- Seals a small battery compartment in a robot's base against fine dust.
- Lies between a flat steel panel and a flat cover of 134 x 116 mm with 10 mm corners.
- The panel's opening is 96 x 76 mm with 5 mm corners, on the same centre, and must stay free for a circuit board.
- Four M6 screws pass through at (±55, ±46) from that centre. Each runs in a steel spacer, 10 mm across and 4 long, which sets the gap between panel and cover.
- The cover comes off whenever the cell is changed, and the seal should be used again.
- Indoors; no oil and no pressure.
- 300 a year.

The spacers fix the gap at 4 mm, so the seal's free thickness sets how hard it presses. Closed-cell foam 6 mm thick is squeezed by a third. That takes up uneven paint, and the screws cannot crush the foam further however hard they are tightened. Closed cells also keep dust from working through the foam itself.

The outline is 132 x 114 mm, 1 mm inside the cover all round, so the edge does not stick out. The inner window matches the panel's opening. This leaves a band 18 to 19 mm wide. The four 10 mm holes fit round the spacers, which hold the gasket in place during fitting, and 6 mm of foam remains outside each hole.

A steel-rule die cuts outline, window and holes in one stroke. It is cheap enough for a few hundred pieces.

The part in FreeCAD (millimetres):

```python
"""Battery gasket."""

import FreeCAD as App
import Part
from FreeCAD import Vector


def corners_of(x, y):
    return [(x, y), (-x, y), (-x, -y), (x, -y)]


def oblong(length, width, radius, thick):
    """A centred block with rounded upright edges."""
    block = Part.makeBox(length, width, thick, Vector(-length / 2, -width / 2, 0))
    uprights = [e for e in block.Edges if e.BoundBox.ZLength > thick / 2]
    return block.makeFillet(radius, uprights)


GASKET = 6
GASKET_SPACER = 10
BATTERY_LID, BATTERY_WINDOW, BATTERY_SCREWS = (134, 116), (96, 76), corners_of(55, 46)
INSET = 1  # from the edge of the lid to the rim of the gasket

length, width = BATTERY_LID
rim = oblong(length - 2 * INSET, width - 2 * INSET, 10 - INSET, GASKET)
window = oblong(*BATTERY_WINDOW, 5, GASKET)
holes = [Part.makeCylinder(GASKET_SPACER / 2, GASKET, Vector(x, y, 0)) for x, y in BATTERY_SCREWS]

result = rim.cut([window] + holes)
Part.show(result)
```
